- 300 a year. Covers the rear end of a box-shaped servo in a robot's wrist and guides its leads.
- Datum: the servo's output axis. The end face runs from x −16 to 32 and y −18 to 18, with 3 mm corners.
- Two M3 threads, 9 mm deep, at (−9, −11) and (25, 11).
- The servo's plugs sit in a recess from x −3 to 19, y ±7.
- Two 5 mm leads come from there. One leaves straight out behind, the other toward +x.
- The +x lead goes on to the hand and flexes each time the wrist pitches. The other goes to a motor fixed to this servo and stays still. The servo runs warm.
- The cap moves close to goods and boxes, so it may not catch on them.

This is a small cover on a warm motor with no load but cable tug. I print it in ASA, which keeps its shape better in the warmth than PETG.

It follows the servo's outline, 48 × 36 mm, so no edge stands out, and its outer rim has a 1.5 mm chamfer. It is 18 mm high, which gives the leads room to turn inside: a pocket 33 mm long runs 16 mm deep over the plugs, under a 2 mm roof. From x −4 to 20 it is 15 mm wide, because the plugs' recess is 14 mm wide: a 12 mm pocket would cover 1 mm of it on each side, and the cap could land on the plugs instead of the servo. Beyond x 20 the pocket narrows to 12 mm, which leaves a wall of 1.75 mm beside the screw head there.

Each lead has its own 8 mm hole, one in the roof at x 1 and one in the +x wall, 11 mm from the servo. A 5 mm lead passes with play. A plug as wide as the recess doesn't, so each lead goes through its hole before its plug is fitted.

The +x lead flexes over the rim of its hole and would chafe on a square edge, so that hole's outer rim has a 1 mm radius. An 8 mm hole doesn't hold a 5 mm lead, and a tug would reach its plug. So in assembly a cable tie goes tight round the lead just inside the wall; with its head it is too thick to pass the hole.

The screws lie in opposite corners, beside the pocket. Their heads sink 14 mm and bear on 4 mm of solid plastic, so M3×10 screws are long enough and get 6 mm of thread.

The model, in build123d:

```python
"""Wrist cap. Covers the yaw servo's rear end.

z runs along the servo's output axis, from 0 at its output face: the cap meets the servo at z = -74 and its roof ends at z = -92.
"""

from build123d import *

SERVO_X = (-16, 32)
SERVO_Y = 18
SERVO_LEN = 74
SERVO_END = ((-9, -11), (25, 11))
WRIST_CAP_H = 18
CLEAR = {2.5: 2.9, 3: 3.4, 4: 4.5, 5: 5.5, 6: 6.6, 8: 9, 10: 11, 12: 13.5}
HEAD_D = {2.5: 4.5, 3: 5.5, 4: 7, 5: 8.5, 6: 10, 8: 13, 10: 16}
CUT = Mode.SUBTRACT
X, Y, Z = Vector(1, 0, 0), Vector(0, 1, 0), Vector(0, 0, 1)


def facing(way, at):
    """The plane at that x, y or z which looks along way; spots on it are (y, z), (x, z) or (x, y)."""
    axis = "xyz".index(way[1])
    normal = (X, Y, Z)[axis] * (1 if way[0] == "+" else -1)
    plane = Plane((X, Y, Z)[axis] * at, x_dir=Y if axis == 0 else X, z_dir=normal)
    plane.hand = round(plane.y_dir.dot(Y if axis == 2 else Z))
    return plane


def places(plane, spots):
    return [plane.location * Pos(u, v * plane.hand) for u, v in spots]


def outline(*points):
    """A closed outline; a third number rounds that corner."""
    with BuildSketch() as sketch:
        Polygon(*[p[:2] for p in points], align=None)
        for radius in {p[2] for p in points if len(p) > 2}:
            fillet([sketch.vertices().sort_by_distance((*p[:2], 0))[0] for p in points if p[2:] == (radius,)], radius)
    return sketch.sketch


def oblong(u0, u1, v0, v1, radius=None):
    return outline(*[(u, v, radius) if radius else (u, v) for u, v in ((u0, v0), (u1, v0), (u1, v1), (u0, v1))])


def pad(sketch, axis, start, end, mode=Mode.ADD):
    """Extrudes a sketch drawn in (y, z), (x, z) or (x, y) along that axis."""
    plane, way = {"x": (Plane.YZ, X), "y": (Plane.XZ, Y), "z": (Plane.XY, Z)}[axis]
    extrude((plane * sketch).moved(Pos(way * min(start, end))), amount=abs(end - start), dir=way, mode=mode)


def slab(x, y, z, mode=Mode.ADD):
    with Locations((min(x), min(y), min(z))):
        Box(*(max(v) - min(v) for v in (x, y, z)), align=Align.MIN, mode=mode)


def holes(plane, spots, d, depth):
    with Locations(*places(plane, spots)):
        Cylinder(d / 2, depth, align=(Align.CENTER, Align.CENTER, Align.MAX), mode=CUT)


def counterbores(plane, spots, m, depth, sunk):
    holes(plane, spots, CLEAR[m], depth)
    holes(plane, spots, HEAD_D[m] + 1, sunk)


top = -SERVO_LEN - WRIST_CAP_H
with BuildPart() as cap:
    pad(oblong(*SERVO_X, -SERVO_Y, SERVO_Y, 3), "z", top, -SERVO_LEN)
    chamfer(cap.edges().group_by(Axis.Z)[0], 1.5)
    slab((-4, SERVO_X[1] - 3), (-6, 6), (top + 2, -SERVO_LEN), CUT)
    slab((-4, 20), (-7.5, 7.5), (top + 2, -SERVO_LEN), CUT)  # wider over the plugs' recess
    counterbores(facing("-z", top), SERVO_END, 3, WRIST_CAP_H, WRIST_CAP_H - 4)
    holes(facing("-z", top), [(1, 0)], 8, 2)
    holes(facing("+x", SERVO_X[1]), [(0, -SERVO_LEN - 11)], 8, 3)
    fillet(cap.edges().filter_by(GeomType.CIRCLE).group_by(Axis.X)[-1], 1)  # the +x lead flexes over this rim; a cable tie inside the wall holds it

result = cap.part
```
